This finger is the lever of an air gripper that pulls sprues out of moulds; 3,000 a year. Datum: its pivot, finger closed, x away from the sprue, z towards the robot.

It turns on a greased 3 m6 dowel in a slot 8 mm wide, from closed to 19° open. A flat acetal piston face, centred at z 17 in a 12 mm bore that the tail must enter, pushes it in +x, from x -1.9 (open) to 3.9 (closed), with 85 N. Between piston and slot the housing has a bridge, z 7.5 to 10.5, whose outer edge at x 4.75, z 10.5 must stop the open finger. The housing's end, z -10, must stop it 1° past closed.

A 6 mm spring pushes it in +x with up to 43 N, centred at x 5, z -5.5 when open. A rubber pad lies on the plane x -7.2, z -64.5 to -11.5. Its three studs have 2.5 mm necks and 3.1 mm heads 1.5 long, enter at z -59.6, -41.4 and -23.1, and lean 9° towards the tip. Tip load: 22 N outward, for millions of strokes.

Bending from the tip load grows towards the pivot, so the jaw tapers from 2.1 mm deep at the tip to about 10.8 mm at the root. The tapered back also lies square to the studs, whose heads sit in 3.4 mm pockets.

The tail ends in a crown of 4 mm radius, which touches the piston at z 16.5 closed and 18.2 open, close to its centre. Below it an arch of 7 mm radius clears the bridge and lands on its edge at 19°. A shoulder at z -10.1 makes the closed stop.

The spring sits in a 6.4 mm pocket, square to it when the finger is open. In a finger 7.8 mm thick this leaves side walls of 0.7 mm, the weakest place: 22 N x 55.5 mm over about 14.5 mm³ is 84 MPa. Hence 7075-T6, with a yield near 500 MPa. Over millions of strokes its fatigue strength is what counts: near 160 MPa either way for smooth bar, against a load here that swings only between 0 and 84 MPa.

The outline is one profile, milled from flat bar. The eye is reamed to 3.04 mm to run on the dowel.

The part in CadQuery (millimetres):

```python
"""Finger."""

import math
import cadquery as cq

BODY_D = 29.5
EDGE = 0.3  # edge break and lead-in
BORE_DOWN = 17
MOUTH_D = 13
FORK_W = 8
PIVOT_X = 10
PIVOT_DOWN = 34
PIN_EYE_D = 3.04  # reamed for a running fit
OPEN = 19  # degrees from closed to open
FINGER_T = FORK_W - 0.2
JAW_X = -7.2  # the face that carries the pad
TIP_Z = -64.5
TIP_W = 2.1
SHOULDER_Z = -10.1  # meets the housing's end about 1 degree past closed
NECK_X = -2
NOTCH_R = 1.8
HUB_R = 3.2
HUB_FILLET = 3.2
CORNER_R = 0.5
WAIST = (3.9, -8.3, 15)  # corners of the finger's back: x, z, radius
BOW = (11.6, 7.5, 12)
TAIL_HOLLOW = (9.5, 14.6, 10)
TAIL_END = (10.1, 17.9, CORNER_R)
ARCH_UP = 9  # from the pivot to the centre of the arch over the body's bridge, with the finger open
ARCH_R = 7
ARCH_END = 45  # the angle at which the arch runs into the underside of the nose
NOSE = (7.9, 16.5)  # centre of the crown on which the piston pushes: level with the bore's axis when a sprue is held
NOSE_R = 4
NOSE_START = 205
NOSE_SWEEP = 62
NOSE_FILLET = 0.8
SPRING_L = 30
SPRING_DROP = 5.5  # below the pivots
SPRING_SEAT_D = 6.4
STUDS = 3
STUD_START = 4.5  # along the back, from the tip
STUD_PITCH = 18
STUD_D = 2.5  # neck and hole
STUD_HEAD_L = 1.5  # also the depth of its pocket
STUD_POCKET_D = 3.4
STUD_LEAD_R = 2  # a ball-shaped lead-in on the jaw's side of each hole


def turned(point, degrees):
    """A point (x, z) turned about the pivot; a positive angle opens the finger."""
    c, s = math.cos(math.radians(degrees)), math.sin(math.radians(degrees))
    return point[0] * c - point[1] * s, point[0] * s + point[1] * c


BRIDGE_EDGE = (BODY_D / 2 - PIVOT_X, PIVOT_DOWN - BORE_DOWN - MOUTH_D / 2)  # from the pivot; the open finger's arch rests on it
ARCH = turned((BRIDGE_EDGE[0] - math.sqrt(ARCH_R**2 - (BRIDGE_EDGE[1] - ARCH_UP) ** 2), ARCH_UP), -OPEN)
SPRING_SEAT = turned((SPRING_L / 2 - PIVOT_X, -SPRING_DROP), -OPEN)
SEAT_AXIS = turned((-1, 0), -OPEN)  # out of the seat, which is square to the spring when the finger is open
SEAT_FLOOR = cq.Plane(origin=(SPRING_SEAT[0], 0, SPRING_SEAT[1]), xDir=(0, 1, 0), normal=(SEAT_AXIS[0], 0, SEAT_AXIS[1]))
BACK_SLOPE = math.degrees(math.atan2(WAIST[0] - JAW_X - TIP_W, WAIST[1] - TIP_Z))  # of the finger's back against its jaw
BACK = cq.Location((JAW_X + TIP_W, 0, TIP_Z), (0, 1, 0), BACK_SLOPE)  # x points out of the finger's back, z runs up it from the tip
STUD_PLACES = [BACK * cq.Location((0, 0, STUD_START + k * STUD_PITCH), (0, 1, 0), 90) for k in range(STUDS)]  # on the back, z outward
STUD_DEPTHS = [(place.toTuple()[0][0] - JAW_X) / math.cos(math.radians(BACK_SLOPE)) for place in STUD_PLACES]  # from the back to the jaw
STUD_LEADS = [place * cq.Location((0, 0, EDGE - depth - math.sqrt(STUD_LEAD_R**2 - STUD_D**2 / 4))) for place, depth in zip(STUD_PLACES, STUD_DEPTHS)]


def on_arc(centre, radius, degrees):
    """The point (x, z) at an angle on an arc."""
    a = math.radians(degrees)
    return centre[0] + radius * math.cos(a), centre[1] + radius * math.sin(a)


def finger_blank():
    """Jaw, hub and arched tail in one outline."""
    arch_start = math.degrees(math.asin((HUB_R - ARCH[1]) / ARCH_R))
    neck = (NECK_X, -math.sqrt(HUB_R**2 - NECK_X**2))
    corners = [(*neck, HUB_FILLET), (NECK_X, SHOULDER_Z, NOTCH_R), (JAW_X, SHOULDER_Z, CORNER_R), (JAW_X, TIP_Z, CORNER_R), (JAW_X + TIP_W, TIP_Z, CORNER_R),
               WAIST, BOW, TAIL_HOLLOW, TAIL_END]
    arch = [on_arc(ARCH, ARCH_R, a) for a in (arch_start, (arch_start + ARCH_END) / 2, ARCH_END)]
    nose = [on_arc(NOSE, NOSE_R, NOSE_START - t * NOSE_SWEEP) for t in (0, 0.5, 1)]

    blank = (
        cq.Workplane("XZ")
        .polyline([*[corner[:2] for corner in corners], nose[2]])
        .threePointArc(nose[1], nose[0])
        .lineTo(*arch[2])
        .threePointArc(arch[1], arch[0])
        .lineTo(0, HUB_R)
        .threePointArc((-HUB_R, 0), neck)
        .close()
        .extrude(FINGER_T / 2, both=True)
    )
    for x, z, radius in [*corners, *[(*arch[i], HUB_FILLET) for i in (0, 2)], *[(*nose[i], NOSE_FILLET) for i in (0, 2)]]:
        blank = blank.edges(cq.selectors.NearestToPointSelector((x, 0, z))).fillet(radius)
    return blank


finger = (
    finger_blank()
    .cut(cq.Workplane("XZ").circle(PIN_EYE_D / 2).extrude(FINGER_T, both=True))
    .faces("|Y")
    .edges()
    .chamfer(EDGE)
)

# Holes for the pad's studs: a pocket for the head in the back, a lead-in in the jaw
for place, depth in zip(STUD_PLACES, STUD_DEPTHS):
    finger = finger.copyWorkplane(cq.Workplane(cq.Plane(place))).cboreHole(STUD_D, STUD_POCKET_D, STUD_HEAD_L, depth)
for lead in STUD_LEADS:
    finger = finger.cut(cq.Workplane(cq.Plane(lead)).sphere(STUD_LEAD_R))

# Spring seat; it runs out under the hub, which leads the spring in
finger = finger.cut(cq.Workplane(SEAT_FLOOR).circle(SPRING_SEAT_D / 2).extrude(SPRING_L / 3))

result = finger
```
